Design the front wall of the cab on a wooden toy locomotive. Heights are from the deck it stands on.

- It closes the gap between two side walls. Each has a rebate inside its front edge, 10 mm long and full height; the rebate floors are 40 mm apart.
- The side walls are beech boards with level grain, 83 mm high.
- The roof's flat underside rests on all three walls.
- A round boiler starts 0.5 mm ahead of this wall, on the centreline. Its crown is 59 mm up.
- A dome 28 mm across stands on the boiler, also on the centreline. Its axis is 51 mm ahead of this wall, and its top is 92.5 mm up.
- A child should be able to look forward through the cab, over the boiler.
- Up to 200 N may press on the roof.
- The toy lives in rooms that go from dry to damp, and the joints must stay closed.
- Yearly need: 5,000.

The neighbours settle the outline: 40 mm wide, 83 mm high and 10 mm thick. What remains is the opening and the grain.

I crosscut the piece from a planed beech strip 83 mm wide, so its grain runs level like that of the sides. All three walls then swell in height together, and none lifts the roof off the others.

The window has to fit between the boiler's crown at 59 mm and the roof at 83 mm. I rout it 24 mm wide and 17 mm high, from 61 to 78 mm. That leaves a 5 mm strip under the roof. Level grain runs along this strip, where upright grain would make it short and easy to snap. There is 8 mm of wood on each side. The 6 mm corners suit a router cutter, and both rims are rounded by 1 mm.

The dome is wider than the window and hides what lies straight ahead, so a child looks past it on either side. From an eye on the centreline, 100 mm behind the wall's front face, the line of sight along the window's edge is 12 × 151 / 100 = 18 mm off the centreline at the dome, which reaches only 14 mm.

The model, in CadQuery:

```python
"""Cab front."""

import cadquery as cq

EDGE = 1  # radius of rounded edges; the others are broken in the sanding drum
CHASSIS_W = 56  # width
CAB_H = 83
WALL = 12
FRONT_T = 10
REBATE = 4
LOOKOUT_H, LOOKOUT_Z = 17, 69.5
LOOKOUT_W, LOOKOUT_R = 24, 6  # width and corners of the front window
FRONT_W = CHASSIS_W - 2 * (WALL - REBATE)
ON_BASE = (True, True, False)


def lookout():
    return (
        cq.Sketch()
        .push([(0, LOOKOUT_Z)])
        .rect(LOOKOUT_W, LOOKOUT_H)
        .reset()
        .vertices()
        .fillet(LOOKOUT_R)
    )


front = cq.Workplane("XY").box(FRONT_T, FRONT_W, CAB_H, centered=ON_BASE)
front = front.cut(cq.Workplane("YZ").placeSketch(lookout()).extrude(FRONT_T, both=True))
front = (
    front.faces("|X")
    .edges(
        cq.selectors.BoxSelector(
            (-FRONT_T, -LOOKOUT_W / 2 - EDGE, LOOKOUT_Z - LOOKOUT_H / 2 - EDGE),
            (FRONT_T, LOOKOUT_W / 2 + EDGE, LOOKOUT_Z + LOOKOUT_H / 2 + EDGE),
        )
    )
    .fillet(EDGE)
)

result = front
```
